Two equal links, side by side and 11.5 mm apart, form the neck of a patient simulator. We build 200 simulators a year, so 400 links.

Datum is the lower hinge axis; the upper one is 100 mm above it. An M8 bolt passes each axis and squeezes the links onto bushes with 30 mm flanges, closing 0.05 mm of play per link. One disc spring at the upper end gives 815 N. A 5 mm stop pin is pressed in at each end, 19 mm from its axis toward the middle. A nylon spacer fills the gap from 27 to 64 mm, and is held by 5 mm rivets at 38 and 56 mm.

The head puts 4 N·m on the lower axis; allow double for jolts. At mid-length, soft air hoses lie in front: stay within 10 mm ahead of the line between the axes and 16 mm behind it.

Flat plate does this job: 3 mm S355, laser cut, with the pin holes reamed, then zinc plated. The plate must be thin enough for the bolt to pull it onto the bushes, or the springs would work on the steel and not on the friction faces.

Both ends are 32 mm discs, which back the 30 mm flanges with 1 mm to spare. Between them the link narrows to 21 mm, set toward the back: 8 mm ahead of the axes and 13 behind, so the hoses have room.

In a jolt each link takes half of 8 N·m. In the full 21 × 3 mm section that gives 4,000 / 220 = 18 MPa. At the stop, 8 / 0.019 = 421 N is shared by two links, about 14 MPa in the pin's hole.

Bolt holes are 8.2 mm, pin holes 5 mm for the press fit, and rivet holes 5.1 mm.

The part in build123d (millimetres):

```python
"""Neck link."""

from build123d import *

ADD = Mode.ADD
CUT = Mode.SUBTRACT
NECK = 100
PLAY = 0.1
CHEEK = 3
CHEEK_R = 16
HINGE_BOLT = 8
HINGE_PIN = 5
HINGE_PIN_R = 19
RIVET = 5
RIVETS = (38, 56)


def outline(*corners, r=0):
    with BuildSketch() as sketch:
        area = sum(a[0] * b[1] - a[1] * b[0] for a, b in zip(corners, corners[1:] + corners[:1]))
        Polygon(*(corners if area > 0 else corners[::-1]), align=None)
        if r:
            fillet(sketch.vertices(), r)
    return sketch.sketch


def oblong(x, y, r=0):
    return outline((x[0], y[0]), (x[1], y[0]), (x[1], y[1]), (x[0], y[1]), r=r)


def circles(d, *places, mode=CUT):
    """A feature of a sketch: round holes, or with ADD round lobes."""
    for place in places:
        add(Face(Wire.make_circle(d / 2, Plane((*place, 0)))), mode=mode)


with BuildPart() as part:
    with BuildSketch():
        add(oblong((0, NECK), (-13, 8)))
        circles(2 * CHEEK_R, (0, 0), (NECK, 0), mode=ADD)
        circles(HINGE_BOLT + 2 * PLAY, (0, 0), (NECK, 0))
        circles(HINGE_PIN, (HINGE_PIN_R, 0), (NECK - HINGE_PIN_R, 0))
        circles(RIVET + PLAY, *[(x, 0) for x in RIVETS])
    extrude(amount=CHEEK)

result = part.part
```
